An air cylinder's aluminium piston must never rub on its anodised 25 mm aluminium bore. This ring keeps them apart. It sits on a 22.1 mm diameter between two shoulders 2.7 mm apart; the shoulders are 24.5 mm across. Measure from midway between them.

With the rod out, a side load presses the ring against the bore with 171 N. In normal work it slides at up to 500 mm/s, greased once for life. It may let the piston shift sideways by no more than 0.06 mm from centre. Temperature runs from -10 to +60 °C, and it is fitted at 20 °C. Air must pass it freely to reach the seal next to it. 3,000 pieces a year.

Acetal slides well on anodised aluminium with little grease, and a moulded ring needs no machining.

The outside is 24.9 mm, which allows 0.05 mm of shift each way and keeps the 24.5 mm shoulders off the bore. The width is 2.5 mm, so the ring lies loose between the shoulders. Its outer edges are broken by 0.2 mm, which leaves 2.1 mm bearing: 171 / (2.1 × 24.9) = 3.3 MPa, modest for acetal.

Heat is the reason for the 1 mm split. Acetal grows by about 110 millionths per degree and the aluminium by 23. Over 40 degrees a closed ring would use 24.9 × 87 × 10⁻⁶ × 40 = 0.09 mm of its 0.10 mm clearance and come close to binding. The split takes up the growth instead. It also lets the air through to the seal.

CAD program (CadQuery, mm):

```python
"""Guide ring. Split, so that it can grow with heat and lets the air by; middle plane at z = 0."""

import cadquery as cq

BORE = 25
EDGE = 0.2                      # broken edges
GUIDE_ROOT_D = 22.1             # the piston's diameter under the ring
GUIDE_D, GUIDE_W, GUIDE_SPLIT = BORE - 0.1, 2.5, 1      # the outside is 0.05 clear of the bore all round

result = (
    cq.Workplane("XY")
    .circle(GUIDE_D / 2)
    .circle(GUIDE_ROOT_D / 2)
    .extrude(GUIDE_W / 2, both=True)
    .cut(cq.Workplane("XY").box(GUIDE_SPLIT, GUIDE_D, GUIDE_W, centered=(True, False, True)))
    .faces("|Z")
    .edges(cq.selectors.RadiusNthSelector(-1))
    .chamfer(EDGE)
)
```
